- Backs the rear wall of a parts washer's tub, where the lid's spring stay pushes on it.
- Datum: the top of the tub's rim, on the wall's vertical centre line.
- The wall is 0.91 mm steel. Outside it is flat from 4.5 to 174 mm down.
- The rim stands out over the wall and ends in a lip 9 mm deep. The lip's inner face is 15.6 mm from the wall.
- Inside, the stay's bracket is 13 mm wide and covers the wall from 5 to 59 mm down. Its pin is 31 mm in from the wall and 9 mm down.
- Load at the pin: 85 N down and 32 N towards the wall as the open lid starts to shut; 177 N towards the wall with it shut.
- Indoors, splashed with mildly alkaline cleaner.
- 4,000 a year, one per washer.

As the open lid starts to shut, 85 N x 31 mm = 2.6 N m tries to tip the bracket out of a thin wall. With the lid shut, the 177 N acts only 9 mm below the rim's top, so the rim takes most of it. A 30 mm strip of that wall has a section modulus of only 4.1 mm³, so it would flex.

I put a U of 1.52 mm steel behind it, 30 mm wide and 14 mm deep. Its modulus is about 150 mm³, so 2.6 N m gives 17 MPa. The flat back goes against the wall and is spot welded there; the legs point outwards and pass inside the rim's lip with 1.6 mm to spare.

At 168 mm long it covers nearly all of the wall's flat height, so the load reaches the stiff rim above and the floor's bend below.

It is laser cut and bent on the brake, as two plain bends need no tool of their own. DC01 welds readily to the steel tub and takes the same paint.

CAD program (CadQuery, mm):

```python
"""Wall stiffener. The origin is midway up its back, 88.5 mm below the top of the tub's rim; z is up and y points out from the wall."""

import cadquery as cq

GA16 = 1.52
BACKING_W, BACKING_H, BACKING_L = 30, 14, 168

width = BACKING_W
height = BACKING_H
t = GA16
length = BACKING_L

# the inside radius is one thickness
channel = (
    cq.Workplane("XY")
    .box(width - 2 * t, height, length, centered=(True, False, True))
    .edges("|Z and <Y")
    .fillet(t)
    .translate((0, t, 0))
)

result = (
    cq.Workplane("XY")
    .box(width, height, length, centered=(True, False, True))
    .edges("|Z and <Y")
    .fillet(2 * t)
    .cut(channel)
)
```
